Please design the part that takes the end play out of an actuator's two output bearings. It works from underneath: it pushes the lower bearing upwards with about 150 N, is set during assembly and then stays put. A further 50 N of thrust can come down on it.

Heights are from the housing's base, which bolts flat to a machine, so nothing may project below it. The housing has an M27 × 1 thread from the base up to 5.7 mm. The bearing's lower face is at 6 mm. It is 26 mm across outside, and its inner ring, 19.9 mm across, turns together with the spindle, whose end is also at 6 mm. Only the outer ring may be touched. Indoor use, 1,500 a year.

A threaded plug gives a fine, repeatable push. At M27 × 1, 0.5 N m makes about 0.5/(0.12 × 0.027 m) = 150 N. So light a torque doesn't keep the plug from working loose, so for its final setting the thread gets locking compound, kept clear of the bearing. It is turned from free-cutting 11SMnPb30, since the stress is low and the thread is most of the work.

The top carries a narrow nose, 25 mm outside and 23 mm inside, that meets only the bearing's outer ring. Within it the face is dished by 1 mm, so the turning inner ring and spindle end run clear.

The threaded part is 3.5 mm long and the whole plug 5.7 mm, which leaves it 0.3 mm inside the base when it touches the bearing. With no room for a hexagon below, it is turned by a pin spanner in two 3 mm holes, 18 mm apart. They are 2.5 mm deep and stop 2.2 mm short of the dish, which keeps the grease in.

The part in OpenSCAD (millimetres):

```openscad
// Preload retainer. z = 0 is its underside, 0.3 mm above the housing's base once fitted.

$fn = 96;

LEAD_IN = 0.5;
LOWER_Z = 6;
RETAINER_M = 27;
RETAINER_Z = 0.3;
RETAINER_T = 3.5;
RETAINER_NOSE_D = 25;
RETAINER_DISH_D = 23;
RETAINER_DISH = 1;
RETAINER_H = LOWER_Z - RETAINER_Z;
SPANNER_D = 3;
SPANNER_PITCH = 18;
SPANNER_DEPTH = 2.5;
eps = 0.01;

// The section of a turned piece, from (diameter, z) corners.
module half_section(corners) {
    polygon([for (c = corners) [c[0] / 2, c[1]]]);
}

difference() {
    rotate_extrude()
        half_section([
            [0, 0],
            [RETAINER_M - 2 * LEAD_IN, 0],
            [RETAINER_M, LEAD_IN],
            [RETAINER_M, RETAINER_T - LEAD_IN],
            [RETAINER_M - 2 * LEAD_IN, RETAINER_T],
            [RETAINER_NOSE_D, RETAINER_T],
            [RETAINER_NOSE_D, RETAINER_H],
            [RETAINER_DISH_D, RETAINER_H],
            [RETAINER_DISH_D, RETAINER_H - RETAINER_DISH],
            [0, RETAINER_H - RETAINER_DISH]
        ]);

    for (x = [-1, 1] * SPANNER_PITCH / 2)
        translate([x, 0, -eps])
            cylinder(d = SPANNER_D, h = SPANNER_DEPTH + eps);
}
```
